A waste tray pulls out of a bench instrument like a drawer. This part is the track it slides on, and it also ties together the two brackets that hold an air cylinder below.

Datum: x = 0 on the centreline, y = 0 at the back of the closed tray's front plate, z = 0 on the bracket tops.

- Brackets: 50 mm wide, at y = 42 to 52 and 320 to 330. Each has two upright 4.5 mm holes at x = ±19, reached from below.
- Tray: a channel 50.5 mm wide along its underside, with its roof at z = 10. The front plate stops against this part at y = 0.
- A hook on the tray reaches under this part at y = 0 to 10, its top at z = -0.5.
- A spring plunger, M6 x 14, must meet a dimple in the channel's roof at y = 22.
- Between the brackets, moving parts reach z = -3.5.
- Load: a 2 kg tray, pulled with 15 N. The cylinder pushes with 32 N.
- Wet waste nearby. 40 a year.

One flat bar does both jobs. At 50 x 10 mm it matches the brackets' width, fills the channel's height and leaves the tray 0.25 mm of play on each side. It runs from y = 0, where it stops the front plate, to the far face of the rear bracket at 330 mm.

The bar overhangs the front bracket by 42 mm. The tray's hook catches under that nose, so the closed tray cannot tip up. The plunger goes there too: it is longer than the bar is thick and sticks out below, where between the brackets it would come into the way of the moving parts.

Stiffness is ample. With 20 N in the middle of the 278 mm between screws, the bar sags about 0.03 mm.

I saw it from 6061 flat bar, drill it in a jig and cut four M4 threads and one M6 right through. 6061 withstands water and ethanol, and the tray that slides on it is anodised.

CAD program (CadQuery, mm):

```python
"""Tray runner. The solid's y = 0 is at the front of the tray's 8 mm front plate, so each y on it is 8 more than in the brief.

PRESS_Y, LOWER_DRIVE_Y and RUNNER_POINTS count from the instrument's front edge, which is TRAY_Y further forward.
"""

import cadquery as cq

BOTH = (1, -1)
PRESS_Y = 320
TRAVEL = 210
SLED_L = 38
CAP_L = 10
DRIVE_HALF = (TRAVEL + SLED_L) / 2 + CAP_L
BRACKET_W = 50
BRACKET_T = 10
BRACKET_SCREW = 19
BRACKET_Y = DRIVE_HALF + BRACKET_T / 2
LOWER_DRIVE_Y = PRESS_Y - TRAVEL / 2
TRAY_Y = 21
STAND_T = 8
RUNNER_T = 10
DETENT_Y = 30


def four(x, y):
    return [(i * x, j * y) for i in BOTH for j in BOTH]


RUNNER_POINTS = [(x, LOWER_DRIVE_Y + y) for x, y in four(BRACKET_SCREW, BRACKET_Y)]

result = (
    cq.Workplane("XY", origin=(0, STAND_T, 0))
    .box(
        BRACKET_W,
        LOWER_DRIVE_Y + DRIVE_HALF + BRACKET_T - TRAY_Y - STAND_T,
        RUNNER_T,
        centered=(True, False, False),
    )
    .faces(">Z")
    .workplane(origin=(0, 0, RUNNER_T))
    .pushPoints([(x, y - TRAY_Y) for x, y in RUNNER_POINTS])
    .hole(4)
    .pushPoints([(0, DETENT_Y)])
    .hole(6)
)
```
